The front castors of a pallet carrier share an axle that swings 1.5 degrees each way about a lengthwise pin. Please design the pin.

Datum: the pin's axis, midway between the two frame walls that hold it. The walls are 4 mm thick, their inner faces 91 mm each side of the middle, with 25.2 mm holes. The axle turns on two composite bushes of 25 mm bore, their middles 78 mm each side. In a hard stop the pin carries 4.8 kN, centred 30 mm behind the middle.

A plate 5 mm thick is screwed to the front wall's outer face, with its upper edge 8.5 mm below the axis. It must keep the pin from turning and from sliding. The pin goes in from the front and must come out that way after years of dust and floor water. 40 a year.

The rear end carries the most, 3.2 kN, with its bush 15 mm from the middle of the wall: 48 N m. On a 25 mm pin that is about 31 MPa, so the bushes set the diameter, not the strength. C45 bright bar will do. It is ground and hard chromed, because composite bushes want a smooth surface that doesn't rust.

The pin is 205 mm long: 3 mm beyond the rear wall and 12 mm beyond the front one. That front end has room for a cross slot, 6 mm wide, whose floor lies 8.3 mm below the axis. The 5 mm plate sits in it with 0.2 mm under the flat, and so stops both movements. All but 0.5 mm of the slot lies outside the wall, where the pin carries almost no bending.

The rear end has a 2 mm long lead to find the bushes. An M6 thread in the front end takes a puller.

The part in CadQuery (millimetres):

```python
"""Axle pin. The origin is the brief's datum; z points to the front and y down."""

import math
import cadquery as cq

PITCH = {3: 0.5, 4: 0.7, 5: 0.8, 6: 1, 8: 1.25, 10: 1.5}
WEB_T = 4
BULKHEAD_Y = 342
END_WALL_Y = 528
BAY_L = END_WALL_Y - BULKHEAD_Y - WEB_T
TAB_PLAY = 0.2
SWING_PIN = 25
KEEPER = (60, 24, 5)
KEEPER_BITE = 4
KEEPER_SLOT = 6


def round_section(profile, plane="XZ"):
    """Half the section of a turned piece, from (diameter, z) corners."""
    return cq.Workplane(plane).polyline([(d / 2, z) for d, z in profile]).close()


def tap_hole(d, depth):
    """A blind tapped hole, mouth on z = 0: the thread at its major diameter, then the tap drill and its point."""
    core, drilled = round(d - PITCH[d], 1), depth + 3 * PITCH[d]
    return round_section(
        [(0, 0), (d, 0), (d, -depth), (core, -depth), (core, -drilled), (0, -drilled - core / 2 / math.tan(math.radians(70)))]
    ).revolve(360, (0, 0, 0), (0, 1, 0))


SWING_PIN_D, SWING_PIN_ENDS = SWING_PIN - 0.07, (-BAY_L / 2 - WEB_T - 3, BAY_L / 2 + WEB_T + 12)  # f7 once it is chromed
KEEPER_AT = BAY_L / 2 + WEB_T + KEEPER[2] / 2

d, (tail, head) = SWING_PIN_D, SWING_PIN_ENDS
keeper_slot = cq.Workplane("XY").box(SWING_PIN, 2 * (KEEPER_BITE + TAB_PLAY), KEEPER_SLOT)
pin = (
    round_section([(0, tail), (d - 2, tail), (d, tail + 2), (d, head - 1), (d - 2, head), (0, head)])
    .revolve(360, (0, 0, 0), (0, 1, 0))
    .cut(tap_hole(6, 12).translate((0, 0, head)))  # for a puller
    .cut(keeper_slot.translate((0, SWING_PIN / 2, KEEPER_AT)))
)

result = pin
```
